A slim LED lamp of 6 g stands above a robot's chest on this part. The lower end goes behind a crossbar and is held by a single M3 screw; the lamp's own M3 screw lies 94 mm higher and 34 mm to the right. The lamp's weight acts about 50 mm to the side of the lower screw. The robot turns and jerks, but nothing else loads the part. The angle should be adjustable when the piece is set up in the gallery, and one is wanted each year.

Nothing here needs strength; the job is to hold a light lamp at a chosen angle. The two screws are 100 mm apart along a line that leans 20°, so a straight strip does it and no bend is needed.

I use aluminium flat of 9.5 x 3 mm, sawn to 110 mm, with a 3.4 mm hole 5 mm from each end. That leaves 3.3 mm of metal beyond each hole. Lamp and strip together twist the lower joint with less than 0.01 N m, which the friction of one tightened M3 screw holds easily. With only one screw, the fitter can loosen it, swing the strip and tighten it again. A second screw would fix the angle for good.

CAD program (CadQuery, mm):

```python
"""Stalk, drawn upright: z = 0 is its lower end, and the lower screw's hole is at z = 5. On the robot it leans 20 degrees to the right."""

import cadquery as cq

THIN = 9.525
FLAT = 3
CLEAR = {2: 2.4, 2.5: 2.9, 3: 3.4, 4: 4.5, 6: 6.6}  # ISO 273 clearance holes
STALK_L = 100

start, end = -5, STALK_L + 5

result = (
    cq.Workplane("XY")
    .box(FLAT, THIN, end - start, centered=(True, True, False))
    .faces(">X")
    .workplane(origin=(0, 0, 0))
    .pushPoints([(0, -start), (0, STALK_L - start)])
    .hole(CLEAR[3])
)
```
